- In the dirt chamber of a pool cleaner, a latch's screw slides in a slot through the floor. This part keeps sand out of that slot.
- Datum: the top rim of the well that surrounds the slot.
- Well: 27 × 13 mm inside, corners 2 mm, walls 2.1 mm thick, narrowing slightly downward.
- The screw's head and its washer slide along the well, and the head's top is 6 mm below the rim.
- It must stay in place when wet sand is shaken out, yet come off by hand to reach the screw.
- Chlorinated water; 8,000 a year.

A soft plug does this without any fastener. In TPE it can be a little larger than the well and hold by its own squeeze: 0.2 mm on each side.

The skirt goes 4.5 mm down, which leaves 1.5 mm above the moving screw head. The last millimetre slopes in by 25°, so the plug finds the well by feel. The skirt is hollow, with walls of 1.5 mm; a solid plug would be too stiff to press in with a thumb.

On top a 1.5 mm flange overlaps the rim by 1.5 mm all round. It stops the plug at the right depth, covers the joint against sand and gives a fingernail an edge to lift. Its upper edge is rounded, as the filter bag lies near it. The mould parts under the flange, so both halves are plain.

CAD program (OpenSCAD, mm):

```openscad
// Latch hood.
// Soft plug over a latch's screw and slot; z = 0 lies on the well's rim.

$fn = 96;

DRAFT = 0.6;
LATCH_TRAVEL = 14;
HOOD_W = 13;
HOOD_T = 1.5;
HOOD_DEPTH = 4.5;
HOOD_GRIP = 0.2;
HOOD_R = 2;           // corner radius of the well
HOOD_EDGE = 0.8;      // rounding of the cap's top edge
HOOD_DRAFT = 2;       // draft of the cap and the pocket
LEAD = 1;             // height of the lead-in at the plug's end
LEAD_ANGLE = 25;
ARC_STEPS = 24;
eps = 0.01;

// A rounded block: its corners are revolved from a profile of [radius, z],
// about the centres of the well's corner arcs.
module rounded_block(profile) {
    x = (HOOD_W + LATCH_TRAVEL) / 2 - HOOD_R;
    y = HOOD_W / 2 - HOOD_R;
    hull()
        for (u = [-x, x], v = [-y, y])
            translate([u, v, 0])
                rotate_extrude()
                    polygon(profile);
}

module cap() {
    r = HOOD_R + HOOD_T;
    arc_z = HOOD_T - HOOD_EDGE;
    arc_r = r - arc_z * tan(HOOD_DRAFT) - HOOD_EDGE / cos(HOOD_DRAFT);
    rounded_block(concat(
        [[0, 0], [r, 0]],
        [for (i = [0:ARC_STEPS])
            let (a = HOOD_DRAFT + (90 - HOOD_DRAFT) * i / ARC_STEPS)
            [arc_r + HOOD_EDGE * cos(a), arc_z + HOOD_EDGE * sin(a)]],
        [[0, HOOD_T]]
    ));
}

module plug() {
    r = HOOD_R + HOOD_GRIP;
    lead_r = r - (HOOD_DEPTH - LEAD) * tan(DRAFT);
    rounded_block([
        [0, -HOOD_DEPTH],
        [lead_r - LEAD * tan(LEAD_ANGLE), -HOOD_DEPTH],
        [lead_r, LEAD - HOOD_DEPTH],
        [r, 0],
        [r, eps],
        [0, eps]
    ]);
}

module pocket() {
    r = HOOD_R - HOOD_T + HOOD_GRIP;
    rounded_block([
        [0, -HOOD_DEPTH - eps],
        [r + eps * tan(HOOD_DRAFT), -HOOD_DEPTH - eps],
        [r - HOOD_DEPTH * tan(HOOD_DRAFT), 0],
        [0, 0]
    ]);
}

module latch_hood() {
    difference() {
        union() {
            cap();
            plug();
        }
        pocket();
    }
}

latch_hood();
```
